- Rear shield and connection room of a servo motor; z = 0 at its seat on the body, positive rearward; angles from +x, top at 90°.
- Body: 123 H7 bore, sealed by an O-ring of 2 mm cord on the spigot; M5 threads at (−33.5, 59.5) and every 90°.
- Brake: 100 × 60 bore, back at z = 12, M4 threads on a 92 circle at 70°, 190°, 310°; 22 N m.
- Bearing sleeve: 55.09 outside, z = −3.7 to 15.4.
- Resolver: 52.4 diameter, z = 18 to 28, three M3 clamps on a 62 circle.
- Cover: seat z = 38, spigot 118.85 × 5.5 with an O-ring of 2 mm cord, M4 screws at (33.5, 59.5) and every 90°.
- Three plug brackets, two M3 each, feet at z = 19; one M4 earth screw.
- Harness from the top: plugs 14 mm wide; gland plate, two M3 34 mm apart.
- Seven leads pass outside the brake, and through the wall in a silicone grommet.
- 120 °C, splashes. 5,000 a year.

One wall carries everything: brake and bearing in front, resolver and plugs behind. It is die-cast in A380, 4.5 mm thick in the wall behind the brake and 3.5 mm outside it, and turned from both sides.

- The hub is bored 55 mm for the sleeve, which gives 0.09 mm of grip. Its outside, 59.85 mm, centres the brake, so brake and bearing share one axis without adding their lengths.
- The resolver's seat is turned at z = 18. Inside the clamps' heels the rim stands back 0.4 mm, so the clamps press on the resolver and not on the rim.
- The body screws pass through 6 mm ears. Grooves run back from them, so screws and key reach in from behind.
- The lead slot, 6 mm wide on a 53 mm radius, lies at the bottom, away from the harness port.
- The port is 26 × 15 mm and passes one plug at a time. Its outer edge is broken. A sharp inner edge would chafe the harness's leads, which bend over it, so the port flares inward at 30°: by 0.5 mm toward the cover, and by 2.3 mm at the sides, where the room's wall curves away. Toward the brake it runs out in the room's corner radius, 0.25 mm above the floor.
- The lobes are cored from the front to avoid thick metal.

CAD program (CadQuery, mm):

```python
"""Rear housing."""

import math
import cadquery as cq

FRAME = 130
BAND = 78
LOBE_R = 5.5
VALLEY_R = 5
LOBE_X, LOBE_Y = BAND / 2 - LOBE_R, FRAME / 2 - LOBE_R  # a screw stands in each lobe: tie screws at -x, cover screws at +x
QUARTERS = (0, 90, 180, 270)
CAST_STOCK = 0.6  # left on die castings where they are machined
CORE_DRAFT = 2
ROOT_R = 0.8  # at the foot of cast bosses and pockets
LOBE_WALL, LOBE_LEDGE, LOBE_CORE_R, LOBE_CORE_ANGLE = 2.2, 0.9, 1.5, 67  # round the cored pockets in the lobes
PIN_CORE_D = 4.4  # cored holes in the thick places beside the lobes
LEAD_IN = 0.5
CLEARANCE_HOLE = {3: 3.4, 4: 4.5, 5: 5.5, 6: 6.6}
PITCH = {3: 0.5, 4: 0.7, 5: 0.8, 6: 1, 10: 1.5}
TIE_SCREW = 5
SPIGOT_L, SPIGOT_WALL = 9, 3  # the spigot is js6 in the body's H7 bore, and the tie screws draw it home
GROOVE_W = 2.65
GROOVE_DEPTH = 1.6
REAR_BEARING, REAR_BEARING_AT = (25, 52, 15, 33.6, 7.9), 150.5
REAR_SLEEVE = (55, 43, 1)
BUTTON_SCREW = 4
BUTTON_THREAD_L = 11
WAVE_H = 2.4
REAR_AT = 153.5
REAR_REGISTER = 123
REAR_L = 38
REAR_DRAFT = 0.8
TIE_EAR = 6
FLUTE_X, FLUTE_Y, FLUTE_R, FLUTE_EDGE_R = 28.7, 54.4, 4, 1.5  # the grooves behind the tie screws
BRAKE_SEAT, BRAKE_SEAT_D, SHIELD_FRONT, SHIELD_BACK = 12, 98, 13, 16.5
REAR_HUB_D, REAR_HUB_PLAY, REAR_HUB_END, REAR_THROAT_D = 60, 0.15, -4, 43
RESOLVER_SEAT, RESOLVER_RIM, RESOLVER_RIM_D = 18, 28, 60
CLAMP_PCD, CLAMP_BOSS_D, CLAMP_ANGLES = 62, 8, (35, 155, 275)
HEEL_D, RIM_RELIEF = 66.5, 0.4  # inside the clamps' heels the rim stands back, so that their toes press
BOSS_TOP = 19  # of the bosses for plug brackets and earth screw
EARTH_X, EARTH_Y, EARTH_BOSS_D = 10, -41, 9
SLOT_R, SLOT_W, SLOT_ANGLE, SLOT_SPAN = 53, 6, 275, 28  # for the leads with their crimped contacts, at the bottom
PORT_W, PORT_H, PORT_Z = 26, 15, 24.5  # passes the plugs of the arm's harness, latch to the side
PORT_FLARE, FLARE_DEPTH = 30, 4  # degrees, and how far inside the cover's register the flare is drawn
GLAND_X, GLAND_Z, GLAND_THREAD_L = 17, 26.5, 5  # two M3 for the harness's gland plate, which seals the port and grips the cable
COVER_REGISTER = 119
COVER_REGISTER_L = 6
REAR_LOBE_DEPTH, REAR_PIN_DEPTH, REAR_PIN_X, REAR_PIN_Y = 22.5, 13, 24, 60.2
BRAKE_PCD = 92
BRAKE_SCREW = 4
BRAKE_SCREW_ANGLES = (70, 190, 310)
RESOLVER_D = 52.4
SMALL_SCREW = 3
SMALL_THREAD_L = 7
PLUG_R = 40
PLUG_SETBACK = 9
POWER_WAYS, SIGNAL_WAYS = (2, 5.7, 3), (3, 4.2, 2.4)  # rows and columns, pitch, contact
PLUGS = {"Power": (0, 1, POWER_WAYS), "Resolver": (112, -1, SIGNAL_WAYS), "Brake": (215, -1, SIGNAL_WAYS)}  # angle, which way round it opens
BRACKET_HOLE_X = 5
BRACKET_HOLE_Y = 8.5


def slope(degrees):
    return math.tan(math.radians(degrees))


def polar(radius, degrees):
    return radius * math.cos(math.radians(degrees)), radius * math.sin(math.radians(degrees))


def turned(point, degrees):
    """A point (x, y), turned about the axis."""
    return polar(math.hypot(*point), math.degrees(math.atan2(point[1], point[0])) + degrees)


TIE_POINTS = [turned((-LOBE_X, LOBE_Y), a) for a in QUARTERS]
COVER_POINTS = [turned((LOBE_X, LOBE_Y), a) for a in QUARTERS]
BRAKE_POINTS = [polar(BRAKE_PCD / 2, a) for a in BRAKE_SCREW_ANGLES]
CLAMP_POINTS = [polar(CLAMP_PCD / 2, a) for a in CLAMP_ANGLES]
BRACKET_POINTS = [turned((PLUG_R + x, -way * (PLUG_SETBACK + BRACKET_HOLE_Y)), angle) for angle, way, _ in PLUGS.values() for x in (-BRACKET_HOLE_X, BRACKET_HOLE_X)]


def revolved(points, rounds=(), radius=0):
    """A solid of revolution about z, from (radius, z) corners; those numbered in rounds are filleted."""
    profile = cq.Wire.makePolygon([cq.Vector(r, 0, z) for r, z in points], close=True)
    if rounds:
        corners = [v for v in profile.Vertices() if any(math.dist((v.X, v.Z), points[k]) < 1e-6 for k in rounds)]
        profile = profile.fillet2D(radius, corners)
    return cq.Workplane("XZ").add(profile).toPending().revolve(360, (0, 0, 0), (0, 1, 0))


def ring(bore, outside, z0, z1):
    return revolved([(bore / 2, z0), (outside / 2, z0), (outside / 2, z1), (bore / 2, z1)])


def tap_drill_depth(size, thread_l):
    return thread_l + 3 * PITCH[size]


def tapped_hole(size, thread_l):
    """A blind tapped hole that runs down from z = 0, with the tap drill's run-on and point."""
    core, depth = (size - PITCH[size]) / 2, tap_drill_depth(size, thread_l)
    return revolved([(0, 1), (size / 2, 1), (size / 2, -thread_l), (core, -thread_l), (core, -depth), (0, -depth - core * slope(20))])


def cored_lead(size):
    """The tapered hole that a casting has where the tap drill goes; it runs down from z = 0."""
    return revolved([(0, 0), (0.35 * size, 0), (0.27 * size, -2.5 * size), (0, -2.5 * size)])


def arc_outline(arcs, z):
    """A closed outline at height z, from arcs (centre, radius, start angle, end angle) with straight lines between them."""
    line, at = cq.Workplane(origin=(0, 0, z)), None
    for (x, y), radius, start, end in arcs:
        first, middle, last = [(x + dx, y + dy) for dx, dy in (polar(radius, a) for a in (start, (start + end) / 2, end))]
        if at is None:
            line = line.moveTo(*first)
        elif math.dist(at, first) > 1e-6:
            line = line.lineTo(*first)
        line, at = line.threePointArc(middle, last), last
    return line.close()


def frame_outline(z, fluted=False):
    """The frame's section; fluted, it is without the tie screws' lobes."""
    valley_x = BAND / 2 + VALLEY_R
    valley_y = math.sqrt((FRAME / 2 + VALLEY_R) ** 2 - valley_x**2)
    inward = math.degrees(math.atan2(valley_y, valley_x))
    if fluted:
        edge_y = FLUTE_Y - FLUTE_EDGE_R
        edge_x = -valley_x + math.sqrt((VALLEY_R + FLUTE_EDGE_R) ** 2 - (valley_y - edge_y) ** 2)
        touch = math.degrees(math.atan2(valley_y - edge_y, -valley_x - edge_x))
        tie_side = [
            ((-FLUTE_X + FLUTE_EDGE_R, FRAME / 2 - FLUTE_EDGE_R), FLUTE_EDGE_R, 90, 180),
            ((-FLUTE_X - FLUTE_R, FLUTE_Y + FLUTE_R), FLUTE_R, 0, -90),
            ((edge_x, edge_y), FLUTE_EDGE_R, 90, touch),
            ((-valley_x, valley_y), VALLEY_R, touch - 180, -inward),
        ]
    else:
        tie_side = [((-LOBE_X, LOBE_Y), LOBE_R, 90, 180), ((-valley_x, valley_y), VALLEY_R, 0, -inward)]
    quarter = [
        ((LOBE_X, LOBE_Y), LOBE_R, 0, 90),
        *tie_side,
        ((0, 0), FRAME / 2, 180 - inward, 90 + inward),
        ((-valley_y, valley_x), VALLEY_R, inward - 90, -90),
    ]
    return arc_outline([(turned(centre, a), r, start + a, end + a) for a in QUARTERS for centre, r, start, end in quarter], z)


def lobe_cores(register, mouth, floor):
    """Wedges that core out a casting on both sides of one flat, where the body's end covers it."""
    y, (along_x, along_y), ledge = FRAME / 2 - LOBE_WALL, polar(1, LOBE_CORE_ANGLE), register / 2 + LOBE_LEDGE
    wedges = cq.Workplane(origin=(0, 0, mouth))
    for side, x in ((1, BAND / 2 - LOBE_WALL), (-1, FLUTE_X - LOBE_WALL)):
        corners = [(side * x, y), (side * (ledge - y * along_y) / along_x, y), (side * x, (ledge - x * along_x) / along_y)]
        wedges = wedges.polyline(corners[::side]).close()
    wedges = wedges.extrude(floor - mouth, taper=CORE_DRAFT)
    return wedges.edges("not(<Z or >Z)").fillet(LOBE_CORE_R).edges(">Z").fillet(ROOT_R)


def spigot_profile(register, seat, end):
    """(radius, z) of a spigot's outside, from its chamfered end to its seat."""
    r, way = register / 2, math.copysign(1, seat - end)
    return [(r - LEAD_IN, end), (r, end + way * LEAD_IN), (r, seat)]


def groove_span(seat, way):
    """From and to, along z, of the O-ring's groove in a spigot that stands on seat and points along way."""
    return sorted((seat + way * 1.2, seat + way * (1.2 + GROOVE_W)))


WAVE_SEAT = REAR_BEARING_AT + REAR_BEARING[2] + WAVE_H - REAR_AT
SLEEVE_SEAT = WAVE_SEAT + REAR_SLEEVE[2]
REAR_FRONT = [(REAR_REGISTER / 2 - SPIGOT_WALL - 1, -SPIGOT_L), *spigot_profile(REAR_REGISTER, 0, -SPIGOT_L), (FRAME / 2 + 2 * LOBE_R, 0)]
REAR_BEARING_BORE = [(REAR_HUB_D / 2 + 3, REAR_HUB_END), (REAR_SLEEVE[0] / 2 + LEAD_IN, REAR_HUB_END), (REAR_SLEEVE[0] / 2, REAR_HUB_END + LEAD_IN), (REAR_SLEEVE[0] / 2, SLEEVE_SEAT), (REAR_THROAT_D / 2, SLEEVE_SEAT), (REAR_THROAT_D / 2, RESOLVER_SEAT)]
REAR_COVER_BORE = [(COVER_REGISTER / 2 + LEAD_IN, REAR_L), (COVER_REGISTER / 2, REAR_L - 1.2), (COVER_REGISTER / 2, REAR_L - COVER_REGISTER_L), (COVER_REGISTER / 2 - 1.5, REAR_L - COVER_REGISTER_L - 1.5)]
RELIEVED_RIM = RESOLVER_RIM - RIM_RELIEF
REAR_RESOLVER_BORE = [
    (CLAMP_PCD / 2 + CLAMP_BOSS_D / 2 + 1, RESOLVER_RIM), (HEEL_D / 2, RESOLVER_RIM), (HEEL_D / 2 - RIM_RELIEF, RELIEVED_RIM), (RESOLVER_D / 2 + LEAD_IN, RELIEVED_RIM),
    (RESOLVER_D / 2, RELIEVED_RIM - LEAD_IN), (RESOLVER_D / 2, RESOLVER_SEAT), (REAR_THROAT_D / 2, RESOLVER_SEAT),
]
BOSSES = [*[(x, y, CLAMP_BOSS_D) for x, y in BRACKET_POINTS], (EARTH_X, EARTH_Y, EARTH_BOSS_D)]


def lead_slot(z):
    start, end = SLOT_ANGLE - SLOT_SPAN / 2, SLOT_ANGLE + SLOT_SPAN / 2
    return arc_outline([
        ((0, 0), SLOT_R + SLOT_W / 2, start, end),
        (polar(SLOT_R, end), SLOT_W / 2, end, end + 180),
        ((0, 0), SLOT_R - SLOT_W / 2, end, start),
        (polar(SLOT_R, start), SLOT_W / 2, start + 180, start + 360),
    ], z)


def port_flare():
    """Widens the port inward, where the harness's leads bend: by LEAD_IN at the cover's register, and more at the sides. It stays clear of the shield."""
    grow, bottom = LEAD_IN + FLARE_DEPTH * slope(PORT_FLARE), (PORT_Z - PORT_H / 2 + SHIELD_BACK) / 2
    flare = (
        cq.Workplane("XZ", origin=(0, COVER_REGISTER / 2 - FLARE_DEPTH, PORT_Z))
        .slot2D(PORT_W + 2 * grow, PORT_H + 2 * grow)
        .extrude(-FLARE_DEPTH - 3 * LEAD_IN, taper=PORT_FLARE)
    )
    return flare.intersect(cq.Workplane(origin=(0, 0, bottom)).box(FRAME, FRAME, REAR_L, centered=(True, True, False)))


def is_boss_foot(edge):
    c = edge.Center()
    return edge.geomType() == "CIRCLE" and abs(c.z - SHIELD_BACK) < 1e-3 and any(math.dist((c.x, c.y), (x, y)) < 1e-2 for x, y, _ in BOSSES)


def rear_housing_casting():
    s, lean = CAST_STOCK, slope(CORE_DRAFT)
    nose, top, rim = -SPIGOT_L - s, REAR_L + s, RESOLVER_RIM + s
    front_r, back_r, hub_r, rim_r = REAR_REGISTER / 2 - SPIGOT_WALL, COVER_REGISTER / 2 - s, REAR_HUB_D / 2 + s, RESOLVER_RIM_D / 2
    casting = frame_outline(TIE_EAR).extrude(-TIE_EAR - s, taper=REAR_DRAFT)
    casting = casting.union(frame_outline(TIE_EAR, fluted=True).extrude(top - TIE_EAR, taper=REAR_DRAFT))
    casting = casting.union(revolved([(0, nose), (REAR_REGISTER / 2 + s, nose), (REAR_REGISTER / 2 + s + SPIGOT_L * lean, -s), (0, -s)]))
    brake_room = [(0, nose), (front_r, nose), (front_r - (SHIELD_FRONT - nose) * lean, SHIELD_FRONT), (BRAKE_SEAT_D / 2 + 0.4, SHIELD_FRONT), (BRAKE_SEAT_D / 2 - 0.6, BRAKE_SEAT - s)]
    brake_room += [(hub_r + 0.5, BRAKE_SEAT - s), (hub_r, REAR_HUB_END - s), (REAR_SLEEVE[0] / 2 - s, REAR_HUB_END - s), (REAR_SLEEVE[0] / 2 - s - 0.6, SLEEVE_SEAT - s), (0, SLEEVE_SEAT - s)]
    casting = casting.cut(revolved(brake_room, [2, 5, 8], 1))
    plug_room = [(0, top), (back_r, top), (back_r - (top - SHIELD_BACK) * lean, SHIELD_BACK), (rim_r + (rim - SHIELD_BACK) * lean, SHIELD_BACK), (rim_r, rim), (0, rim)]
    casting = casting.cut(revolved(plug_room, [2, 3], 1.5))
    casting = casting.union(
        cq.Workplane(origin=(0, 0, SHIELD_BACK))
        .pushPoints(CLAMP_POINTS)
        .circle(CLAMP_BOSS_D / 2 + (rim - SHIELD_BACK) * lean)
        .extrude(rim - SHIELD_BACK, taper=CORE_DRAFT)
    )
    for x, y, d in BOSSES:
        casting = casting.union(cq.Workplane(origin=(x, y, SHIELD_BACK)).circle(d / 2).extrude(BOSS_TOP + s - SHIELD_BACK, taper=2 * CORE_DRAFT))
    casting = casting.edges().filter(is_boss_foot).fillet(ROOT_R)
    seat_core = [(0, rim), (RESOLVER_D / 2 - s, rim), (RESOLVER_D / 2 - s - 0.4, RESOLVER_SEAT + s), (REAR_THROAT_D / 2 - s, RESOLVER_SEAT + s), (REAR_THROAT_D / 2 - s - 0.3, SLEEVE_SEAT - s), (0, SLEEVE_SEAT - s)]
    casting = casting.cut(revolved(seat_core, [2], 1))
    cores = lobe_cores(REAR_REGISTER, -s, REAR_LOBE_DEPTH)
    for a in QUARTERS:  # the lobes are cored out from the front
        casting = casting.cut(cores.rotate((0, 0, 0), (0, 0, 1), a))
    casting = casting.cut(
        cq.Workplane(origin=(0, 0, top))
        .pushPoints([turned((x, REAR_PIN_Y), a) for a in QUARTERS for x in (-REAR_PIN_X, REAR_PIN_X)])
        .circle(PIN_CORE_D / 2)
        .extrude(-REAR_PIN_DEPTH - s, taper=CORE_DRAFT)
    )
    for x, y in COVER_POINTS:
        casting = casting.cut(cored_lead(BUTTON_SCREW).translate((x, y, top)))
    return casting


back = [(REAR_FRONT[-1][0], REAR_L), *REAR_COVER_BORE, (REAR_COVER_BORE[-1][0], RESOLVER_RIM), *REAR_RESOLVER_BORE[1:-1]]
housing = rear_housing_casting().intersect(revolved(REAR_FRONT + back + REAR_BEARING_BORE[:0:-1] + [(REAR_FRONT[0][0], REAR_HUB_END)]))
housing = housing.cut(ring(REAR_REGISTER - 2 * GROOVE_DEPTH, REAR_REGISTER + 2, *groove_span(0, -1)))
hub_r = (REAR_HUB_D - REAR_HUB_PLAY) / 2
brake_seat = [(hub_r - LEAD_IN, REAR_HUB_END), (BRAKE_SEAT_D / 2 + 2, REAR_HUB_END), (BRAKE_SEAT_D / 2 + 2, BRAKE_SEAT), (hub_r, BRAKE_SEAT), (hub_r, REAR_HUB_END + LEAD_IN)]
housing = housing.cut(revolved(brake_seat))
housing = housing.cut(lead_slot(BRAKE_SEAT).extrude(BOSS_TOP - BRAKE_SEAT))

port_plane = cq.Workplane("XZ", origin=(0, FRAME / 2, PORT_Z)).plane
housing = housing.cut(cq.Workplane(port_plane).slot2D(PORT_W, PORT_H).extrude(FRAME / 2 - SLOT_R))
# the port's outer edge is broken
housing = housing.cut(cq.Workplane(port_plane).slot2D(PORT_W + 4 * LEAD_IN, PORT_H + 4 * LEAD_IN).extrude(3 * LEAD_IN, taper=45))
housing = housing.cut(port_flare())

for x, y, d in BOSSES:
    housing = housing.cut(cq.Workplane(origin=(x, y, BOSS_TOP)).circle(d / 2).extrude(1))
for points, diameter, height in (
    (TIE_POINTS, CLEARANCE_HOLE[TIE_SCREW], TIE_EAR),
    (BRAKE_POINTS, CLEARANCE_HOLE[BRAKE_SCREW], SHIELD_BACK),
    ([(EARTH_X, EARTH_Y)], BUTTON_SCREW, BOSS_TOP),
    (BRACKET_POINTS, SMALL_SCREW, BOSS_TOP),
):
    housing = housing.cut(cq.Workplane("XY").pushPoints(points).circle(diameter / 2).extrude(height))
for x, y in CLAMP_POINTS:
    housing = housing.cut(tapped_hole(SMALL_SCREW, SMALL_THREAD_L).translate((x, y, RELIEVED_RIM)))
for x in (-GLAND_X, GLAND_X):
    housing = housing.cut(tapped_hole(SMALL_SCREW, GLAND_THREAD_L).rotate((0, 0, 0), (1, 0, 0), -90).translate((x, FRAME / 2, GLAND_Z)))
for x, y in COVER_POINTS:
    housing = housing.cut(tapped_hole(BUTTON_SCREW, BUTTON_THREAD_L).translate((x, y, REAR_L)))

result = housing
```
